Two light forks count the turns of a coil winder's spindle, up and down, in tenths of a turn, by looking through this disc at up to 3,000 rpm. It is screwed to the flat face of a 38 mm hub with three M3 screws on a 31 mm circle, round a 24 mm shaft. The forks' beams cross it about 24 mm from the axis and 27° apart, their gap is 5 mm wide, and its floor lies 29 mm from the axis. The yearly need is 2,000.

Tenths of a turn call for ten windows. I make each window as wide as the bar beside it, 18°, so light and dark last equally long. The forks' 27° is then three quarters of the 36° pitch, and the order of their signals tells the direction.

The windows run from 20.5 to 26.5 mm from the axis, which puts the beams well inside them and keeps them clear of the hub. Outside them a rim of at least 1.5 mm ties the bars together, and the 56 mm diameter leaves 1 mm to the forks' floor.

Steel sheet 1 mm thick stays flat and leaves 2 mm on each side in the gap. Laser cutting makes the whole outline without a press tool. Blackening stops stray reflections into the forks. The bore is 24.3 mm, just clear of the shaft, and the screw holes are 3.4 mm.

The part in CadQuery (millimetres):

```python
"""Counting disc. Ten windows as wide as the bars between them: one pulse for each tenth of a turn."""

from math import cos, radians, sin
import cadquery as cq

CLEAR = {3: 3.4, 4: 4.5, 5: 5.5, 6: 6.6}  # ISO 273 medium
SPINDLE_D = 24
DISC_D, DISC_T, DISC_SLOTS, DISC_TRACK = 56, 1, 10, (20.5, 26.5)
HUB_PCD = 31


def polar(radius, angle):
    return radius * cos(radians(angle)), radius * sin(radians(angle))


half = 90 / DISC_SLOTS
disc = (
    cq.Workplane("XY")
    .circle(DISC_D / 2)
    .circle(SPINDLE_D / 2 + 0.15)
    .extrude(DISC_T)
)
disc = disc.cut(
    cq.Workplane("XY")
    .polarArray(HUB_PCD / 2, 60, 360, 3)
    .circle(CLEAR[3] / 2)
    .extrude(DISC_T)
)

windows = cq.Workplane("XY")
for i in range(DISC_SLOTS):
    mid = i * 360 / DISC_SLOTS
    windows = windows.polyline([
        polar(DISC_TRACK[0], mid - half), polar(DISC_TRACK[1], mid - half),
        polar(DISC_TRACK[1], mid + half), polar(DISC_TRACK[0], mid + half),
    ]).close()

result = disc.cut(windows.extrude(DISC_T))
```
